Design the housing that joins a painting robot's elbow to its forearm. Datum is the elbow axis: x across, y rearward, z up.

- Below: two plates 25 mm thick, tops at z 100, inner faces at x ±141. Each has seven M8 threads at x ±148.5, y −90 to 102 every 32, and an 8 mm dowel at y 22. Between them the arm's round head turns, radius 103.
- Ahead: a bulkhead at y −125, taking M10 screws at x ±138, z 160, 230, 320, 400, and at x ±60, z 138. Its four motors reach back through the housing, within x ±91, z 190 to 360. Above them hoses and cables pass through it, within x ±54, z 360 to 378. It has holes for 8 mm dowels at x −138, z 275 and x 138, z 195.
- Above: a sheet top 308 wide, four M5 screws at y −90 and −34, z 372.
- Sides: cables enter at −x through a 42 mm hole at y 0, z 247, under a small cast hood with two M5 screws at y ±37, z 217. A hose clamp hangs on +x, on M6 screws at y −60, z 232 and 308, and at y −98, z 228 and 312.
- Inside: an air distributor stands on the floor, on two M5 screws at x ±26, y 112.
- Behind: a removable hood, on three M5 screws a side, at y 140, z 140; y 78, z 236; and y 16, z 332.

Peak torque is 2,650 N m. Fitters need the motors open from behind and above. 300 yearly.

The motors must stay within reach, so this is a tray with a floor, a front wall and two sides, open to the rear and the top. The sides slope from a crest at z 436 down to the heel.

At 300 a year it is sand-cast in A356, standing on its floor round one core. The sides are 14 mm thick at the foot and thin to 8 mm at the top, because the outside has 1° of draft and the inside is straight. The floor is 16 mm and the front wall 18 mm. Both joint faces are milled.

The arm's head reaches 3 mm above the floor's underside. A pocket 10 mm deep clears it by 7 mm, and the floor humps up inside to keep 14 mm there. The hump stops at x ±138 to leave room for the M8 heads, while the pocket runs on to x ±141, so a strip 3 mm wide along each side is only 6 mm thick. Ahead of the pocket and behind it, the floor keeps its full 16 mm from side to side.

A 208 mm square window in the front wall passes the motors with 13 mm to spare at each side. Its top edge, at z 379, lies 1 mm above the way of the hoses and cables. Milled lands at x ±154 take the sheet top between them. Two dowels, pressed into the front wall, locate the bulkhead.

CAD program (build123d, mm):

```python
"""Elbow housing."""

import math
from collections import namedtuple
from functools import cache
from build123d import *

def sin(degrees):
    return math.sin(math.radians(degrees))


def cos(degrees):
    return math.cos(math.radians(degrees))


def tan(degrees):
    return math.tan(math.radians(degrees))


A2_Y, A2_Z = -180, 890
ARM_LENGTH = 1250
A4_Z = 275  # the forearm's own axis, above the elbow axis
A2_POSE = 24
A3_POSE = 8
DRAFT = 1
BRACKET_T = 4
ARM_X = 172
ARM_Y = 106
WEDGE_AT, LOW_HOOD_AT, HIGH_HOOD_AT = (-20, 280), (-62, 985), (0, 175)  # y and z of their mouths
HOOD_OUT = 64
HOOD_W = 88
HOOD_WAY = 72
SEALANT = 0.05  # under the hoods
FORK_X = 141
ELBOW_Z, ELBOW_Y, ELBOW_X, ELBOW_INNER_X, ELBOW_CREST_Y = (100, 436), (-125, 172), 171, 157, -35
ELBOW_FLOOR, ELBOW_FRONT, MOTOR_WAY, ELBOW_RELIEF = 16, 18, 104, (60, 10)
LAND_X, LAND_Y, LAND_Z = 154, (-96, -26), 366  # milled pads that the top plate lies between
CLAMP_Y = -38
CLAMP_Z = 270
BULKHEAD_T = 20
ELBOW_BLOCK_AT = (0, 112)
Fitting = namedtuple("Fitting", "conduit bore flange pitch neck cuff length")
STEEL_FITTING = Fitting(48, 42, 62, 50, 52, 58, 80)
WORLD = Location()
ARM = Pos(0, A2_Y, A2_Z) * Rot(A2_POSE, 0, 0)
ARM_LEFT = ARM * Pos(ARM_X, -ARM_Y, 0) * Rot(0, 0, DRAFT) * Pos(0, ARM_Y, 0)  # on the drafted side, x outward
ARM_RIGHT = ARM * Pos(-ARM_X, -ARM_Y, 0) * Rot(0, 0, -DRAFT) * Pos(0, ARM_Y, 0)
FORE = ARM * Pos(0, 0, ARM_LENGTH) * Rot(A3_POSE, 0, 0)
ELBOW_LEFT = FORE * Pos(ELBOW_X, 0, ELBOW_Z[0]) * Rot(0, -DRAFT, 0) * Pos(0, 0, -ELBOW_Z[0])
ELBOW_RIGHT = FORE * Pos(-ELBOW_X, 0, ELBOW_Z[0]) * Rot(0, DRAFT, 0) * Pos(0, 0, -ELBOW_Z[0])
CLAMP = ELBOW_LEFT * Pos(0, CLAMP_Y, CLAMP_Z)
WEDGE = ARM_LEFT * Pos(SEALANT, *WEDGE_AT)  # hoods: x out of the wall, mouth towards -z
LOW_HOOD = ARM_RIGHT * Pos(-SEALANT, *LOW_HOOD_AT) * Rot(0, 180, 0)
HIGH_HOOD = ELBOW_RIGHT * Pos(-SEALANT, *HIGH_HOOD_AT) * Rot(0, 0, 180)
UP = (0, 0, 1)
LEFT = (1, 0, 0)
RIGHT = (-1, 0, 0)
AHEAD = (0, -1, 0)
BEHIND = (0, 1, 0)
ACROSS = Location(Plane.YZ)  # z along +x
CUT, KEEP = Mode.SUBTRACT, Mode.INTERSECT


def both(size):
    return (-size, size)


def wider(span, by):
    return (span[0] - by, span[1] + by)


def polar(radius, count, z=0, start=0):
    return [(radius * cos(start + k * 360 / count), radius * sin(start + k * 360 / count), z) for k in range(count)]


def slab(x, y, z):
    return Solid.make_box(x[1] - x[0], y[1] - y[0], z[1] - z[0], Plane((x[0], y[0], z[0])))


def rod(d, z0, z1, at=WORLD):
    return at * Solid.make_cylinder(d / 2, z1 - z0, Plane((0, 0, z0)))


def oblong(x, y, radius=0):
    face = Face(Wire.make_polygon([(x[0], y[0]), (x[1], y[0]), (x[1], y[1]), (x[0], y[1])]))
    return face.fillet_2d(radius, face.vertices()) if radius else face


def outline(points):
    """A face from corners (x, y), or (x, y, radius) where they are rounded."""
    face = Face(Wire.make_polygon([p[:2] for p in points]))
    for p in points:
        if len(p) > 2:
            face = face.fillet_2d(p[2], [min(face.vertices(), key=lambda v: math.hypot(v.X - p[0], v.Y - p[1]))])
    return face


def prism(face, span, plane=Plane.XY):
    """The face, drawn on the plane, between two heights over it."""
    return Solid.extrude(plane.offset(span[0]) * face, plane.z_dir * (span[1] - span[0]))


def along_x(face, span):
    return prism(face, span, Plane.YZ)


def along_y(face, span):
    return prism(face, (-span[1], -span[0]), Plane.XZ)


def tapered(x, y, z, radius=0, draft=DRAFT):
    """A block of x by y at z[0] that narrows towards z[1] by the draft."""
    less = abs(z[1] - z[0]) * tan(draft)
    return Solid.make_loft([Pos(0, 0, z[0]) * oblong(x, y, radius).outer_wire(), Pos(0, 0, z[1]) * oblong(wider(x, -less), wider(y, -less), radius).outer_wire()], ruled=True)


def broken(profile, size=0.5):
    """A lathe profile (r, z) with its outside corners chamfered; a third number gives a corner its own chamfer."""
    area = sum(a[0] * b[1] - b[0] * a[1] for a, b in zip(profile, profile[1:] + profile[:1]))
    points = []
    for before, here, after in zip(profile[-1:] + profile[:-1], profile, profile[1:] + profile[:1]):
        back, on = Vector(before[:2]) - Vector(here[:2]), Vector(after[:2]) - Vector(here[:2])
        square = abs(back.normalized().dot(on.normalized())) < 0.05 and on.cross(back).Z * area > 0
        cut = here[2] if len(here) > 2 else size * (square and here[0] > 0 and min(back.length, on.length) >= 1.9)
        points += [tuple(Vector(here[:2]) + way.normalized() * cut)[:2] for way in (back, on)] if cut else [here[:2]]
    return points


def section(profile, size=0.5):
    """The half section of a turned piece, on the XZ plane."""
    return Plane.XZ * Face(Wire.make_polygon(broken(profile, size)))


def turned(profile, size=0):
    return Solid.revolve(section(profile, size), 360, Axis.Z)


def ring(inner, outer, z0, z1):
    return [(inner, z0), (outer, z0), (outer, z1), (inner, z1)]


PITCHES = {3: 0.5, 4: 0.7, 5: 0.8, 6: 1, 8: 1.25, 10: 1.5, 12: 1.75, 16: 2, 20: 2.5}
TAP_DRILLS = {3: 2.5, 4: 3.3, 5: 4.2, 6: 5, 8: 6.8, 10: 8.5, 12: 10.2, 16: 14, 20: 17.5}
CLEARANCES = {3: 3.4, 4: 4.5, 5: 5.5, 6: 6.6, 8: 9, 10: 11, 12: 13.5, 16: 17.5}
COUNTERBORES = {3: 6.5, 4: 8, 5: 10, 6: 11, 8: 15, 10: 18, 12: 20, 16: 26}
CAP_HEADS = {3: (5.5, 2.5), 4: (7, 3), 5: (8.5, 4), 6: (10, 5), 8: (13, 6), 10: (16, 8), 12: (18, 10), 16: (24, 14)}  # diameter, key
BUTTON_HEADS = {4: (7.6, 2.5), 5: (9.5, 3), 6: (10.5, 4)}
WASHERS = {6: (6.4, 12, 1.6), 12: (13, 24, 2.5), 16: (17, 30, 3)}  # ISO 7089
Hole = namedtuple("Hole", "at along d depth kind tap thread", defaults=(0, 0))  # kind: through, blind, flat or reamed


def hole(at, along, d, depth, kind="through", tap=0, thread=0):
    return Hole(Vector(at), Vector(along).normalized(), d, depth, kind, tap, thread)


def tapped(at, along, size, thread, through=False):
    return hole(at, along, TAP_DRILLS[size], thread if through else thread + 2 * PITCHES[size], "through" if through else "blind", size, thread)


def drill(holes, lead=1.5):
    """Cuts the holes from the piece being built."""
    tools = []
    for h in holes:
        r, end = h.d / 2, h.depth + lead * (h.kind == "through")
        rim = [(h.tap / 2, -lead), (h.tap / 2, end if h.kind == "through" else h.thread), (r, h.thread)] if h.tap else [(r, -lead)]
        rim = rim[:2] if h.tap and h.kind == "through" else [*rim, (r, end)]
        tools.append(Location(Plane(h.at, z_dir=h.along)) * turned([(0, -lead), *rim, (0, end + r * tan(31) * (h.kind in ("blind", "reamed")))]))
    for kind in (True, False):
        if some := [t for t, h in zip(tools, holes) if (h.kind == "flat") == kind]:
            add(some, mode=CUT)


def seen(frame, point, way, own):
    """A point and a direction of one frame, in the coordinates of another."""
    move = own.inverse() * frame
    at = (move * Pos(*point)).position
    return at, ((move * Pos(Vector(point) + Vector(way))).position - at).normalized()


class Screws:
    """Screws of one size. points: where the heads or their washers bear; way: out of the work; grip: from there to the thread; sunk: depth of the counterbore; grade: their class, or their plastic."""

    def __init__(self, frames, way, points, size, length, grip, sunk=0, head="ISO4762", seat=None, washer=False, grade=""):
        self.grade = grade
        self.size, self.length, self.grip, self.sunk, self.head, self.seat = size, length, grip, sunk, head, seat or COUNTERBORES[size]
        frames = frames if isinstance(frames, list) else [frames]
        self.each, self.washer = len(points), WASHERS[size][2] if washer else 0
        self.seats = [seen(frame, point, way, WORLD) for frame in frames for point in points]

    def local(self, own, sets):
        return [seen(WORLD, at, way, own) for k, (at, way) in enumerate(self.seats) if sets is None or k // self.each in sets]

    def clear(self, own=WORLD, sets=None, depth=None):
        seats = self.local(own, sets)
        bores = [hole(at + way * self.sunk, -way, self.seat, self.sunk, "flat") for at, way in seats if self.sunk]
        return [hole(at + way * self.sunk, -way, CLEARANCES[self.size], (depth or self.grip) + self.sunk) for at, way in seats] + bores

    def passing(self, own, start, depth, sets=None, d=None):
        return [hole(at - way * start, -way, d or CLEARANCES[self.size], depth) for at, way in self.local(own, sets)]

    def tapped(self, own=WORLD, sets=None, through=None, deep=None):
        thread = through or deep or math.ceil(self.length - self.washer - self.grip + 2 * PITCHES[self.size])
        return [tapped(at - way * self.grip, -way, self.size, thread, bool(through)) for at, way in self.local(own, sets)]

    def copies(self):
        return [Location(Plane(at + way * self.washer, z_dir=way)) * make_screw(self.head, self.size, self.length) for at, way in self.seats]

    def washers(self):
        return [Location(Plane(at, z_dir=way)) * make_sleeve(*WASHERS[self.size]) for at, way in self.seats]


class Dowels:
    """Dowel pins across a joint face; way points into the piece that slides on."""

    def __init__(self, frames, way, points, d, length, proud):
        self.d, self.length, self.proud = d, length, proud
        self.seats = [seen(frame, point, way, WORLD) for frame in (frames if isinstance(frames, list) else [frames]) for point in points]

    def pressed(self, own=WORLD):
        return [hole(*seen(WORLD, at, -way, own), self.d - 0.02, self.length - self.proud + 2, "reamed") for at, way in self.seats]

    def slipped(self, own=WORLD):
        return [hole(*seen(WORLD, at, way, own), self.d + 0.03, self.proud + 2, "reamed") for at, way in self.seats]

    def passing(self, own, depth, play=0.03):
        """Holes right through a piece of that depth, from its far side."""
        return [hole(*seen(WORLD, at + way * depth, -way, own), round(self.d + play, 2), depth) for at, way in self.seats]

    def copies(self):
        return [Location(Plane(at - way * (self.length - self.proud), z_dir=way)) * make_dowel(self.d, self.length) for at, way in self.seats]


def hexagon(flats, z):
    return prism(outline([p[:2] for p in polar(flats / 2 / cos(30), 6)]), z)


@cache
def make_screw(head, size, length):
    d, key = (CAP_HEADS if head == "ISO4762" else BUTTON_HEADS)[size]
    high, tip = size if head == "ISO4762" else 0.55 * size, min(0.12 * size, 0.6)
    top = [(d / 2, 0.9 * high), (d / 2 - 0.09 * high, high)] if head == "ISO4762" else [(d / 2, 0.15 * high), (0.45 * d, 0.4 * high), (0.62 * key, high)]
    with BuildPart() as screw:
        revolve(section([(0, -length), (size / 2 - tip, -length), (size / 2, tip - length), (size / 2, 0), (d / 2, 0), *top, (0, high)], 0), Axis.Z)
        add(hexagon(key, (0.45 * high, high + 1)), mode=CUT)
    return screw.part


@cache
def make_dowel(d, length):
    with BuildPart() as dowel:
        revolve(section(ring(0, d / 2, 0, length), d / 10), Axis.Z)
    return dowel.part


BUTTON = "ISO7380"


def corners(x, y, z=0):
    return [(a, b, z) for a in x for b in y]


def on_y(y, xs, zs):
    return [(x, y, z) for x in xs for z in zs]


def on_x(x, ys, zs):
    return [(x, y, z) for y in ys for z in zs]


ELBOW_BLOCK = FORE * Pos(*ELBOW_BLOCK_AT, ELBOW_Z[0] + ELBOW_FLOOR)
FORK_TOP = ELBOW_Z[0]
ELBOW_BLOCK_SCREWS = Screws(ELBOW_BLOCK, UP, corners(both(26), (0,), 24), 5, 30, 24)
HOODS = [WEDGE, LOW_HOOD, HIGH_HOOD]
CONDUIT_HOOD_SCREWS = Screws(HOODS, LEFT, on_x(8, both(HOOD_W / 2 - 7), (42,)), 5, 16, 8 + SEALANT, HOOD_OUT - 8)
FORK_SCREWS = Screws([FORE * Pos(side * (FORK_X + 7.5), 0, 0) for side in (-1, 1)], UP, corners((0,), range(-90, 111, 32), FORK_TOP + ELBOW_FLOOR - 1), 8, 35, ELBOW_FLOOR - 1, 1, seat=13.6)
ROOT_SCREWS = Screws(FORE, BEHIND, on_y(ELBOW_Y[0] + ELBOW_FRONT, both(138), (160, 230, 320, 400)), 10, 55, ELBOW_FRONT + BULKHEAD_T)
BULKHEAD_SCREWS = Screws(FORE, BEHIND, on_y(ELBOW_Y[0] + ELBOW_FRONT, both(60), (138,)), 10, 35, ELBOW_FRONT)
BULKHEAD_DOWELS = Dowels(FORE, AHEAD, [(-138, ELBOW_Y[0], 275), (138, ELBOW_Y[0], 195)], 8, 20, 10)
TOP_SCREWS = Screws([FORE * Pos(0, -62, 0) * Rot(0, 0, turn) for turn in (0, 180)], LEFT, on_x(ELBOW_INNER_X + 7, both(28), (372,)), 5, 16, ELBOW_INNER_X + 7.1 - LAND_X, 3)
CLAMP_SCREWS = Screws(CLAMP, LEFT, on_x(BRACKET_T, (-22,), both(38)), 6, 12, BRACKET_T, head=BUTTON)
COMB_SCREWS = Screws(CLAMP, LEFT, on_x(BRACKET_T + 8, (-60,), both(42)), 6, 20, BRACKET_T + 8)


def hood_way(hood, own):
    """The opening in the wall behind a conduit hood."""
    return rod(STEEL_FITTING.bore, -16, 1, own.inverse() * hood * Pos(0, 0, HOOD_WAY) * ACROSS)


FORK_DOWELS = Dowels(FORE, UP, corners(both(FORK_X + 7.5), (22,), FORK_TOP), 8, 20, 8)
ELBOW_HOLES = [
    *(h for screws in (FORK_SCREWS, BULKHEAD_SCREWS, TOP_SCREWS) for h in screws.clear(FORE)),
    *ROOT_SCREWS.clear(FORE, depth=ELBOW_FRONT),
    *FORK_DOWELS.slipped(FORE),
    *BULKHEAD_DOWELS.pressed(FORE),
    *(h for screws in (CLAMP_SCREWS, COMB_SCREWS) for h in screws.tapped(FORE, through=12)),
    *CONDUIT_HOOD_SCREWS.tapped(FORE, [2], 12),
    *ELBOW_BLOCK_SCREWS.tapped(FORE),
    *(tapped(*seen(wall, (0, y, z), way, FORE), 5, 8) for wall, way in ((ELBOW_LEFT, RIGHT), (ELBOW_RIGHT, LEFT)) for y, z in ((140, 140), (78, 236), (16, 332))),  # for its hood
]


def elbow_form(stock=0):
    (front, rear), (bottom, top) = ELBOW_Y, ELBOW_Z
    side = [(front - stock, bottom - stock), (rear + stock / 18, bottom - stock), (rear - 1, bottom + 18, 8), (ELBOW_CREST_Y, top, 25), (front - stock, top)]
    with BuildPart() as form:
        add(along_x(outline(side), both(ELBOW_X + 1)))
        add(tapered(both(ELBOW_X + stock * tan(DRAFT)), both(300), (bottom - stock, top + 1)), mode=KEEP)
    return form.part


def elbow_casting(stock=0):
    wall, floor = ELBOW_Y[0] + ELBOW_FRONT, FORK_TOP + ELBOW_FLOOR
    half, rise = ELBOW_RELIEF
    with BuildPart() as elbow:
        add(elbow_form(stock))
        hump = along_x(outline([(-half - 20, floor), (half + 20, floor), (half + 5, floor + rise - 2), (-half - 5, floor + rise - 2)]), both(FORK_X - 3))
        lands = [slab((side * (LAND_X - stock), side * ELBOW_X)[::side], LAND_Y, (LAND_Z, 500)) for side in (-1, 1)]
        add(slab(both(ELBOW_INNER_X), (wall, 300), (floor, 500)) - hump - lands, mode=CUT)
        add(along_y(oblong(both(MOTOR_WAY), wider((A4_Z,) * 2, MOTOR_WAY), 25), (ELBOW_Y[0] - 20, wall)), mode=CUT)
        add(hood_way(HIGH_HOOD, FORE), mode=CUT)
        if not stock:
            add(prism(oblong(both(FORK_X), both(half), 10), (FORK_TOP, FORK_TOP + rise)), mode=CUT)  # clears the arm's head
    return elbow.part


def one(*solids, less=(), holes=()):
    """A bought part from plain solids."""
    with BuildPart() as part:
        for solid in solids:
            add(solid)
        for solid in less:
            add(solid, mode=CUT)
        drill(holes)
    return part.part


def make_sleeve(d, outer, length):
    return one(turned(ring(d / 2, outer / 2, 0, length), 0.3))


with BuildPart() as elbow:
    add(elbow_casting())
    drill(ELBOW_HOLES)

result = elbow.part
```
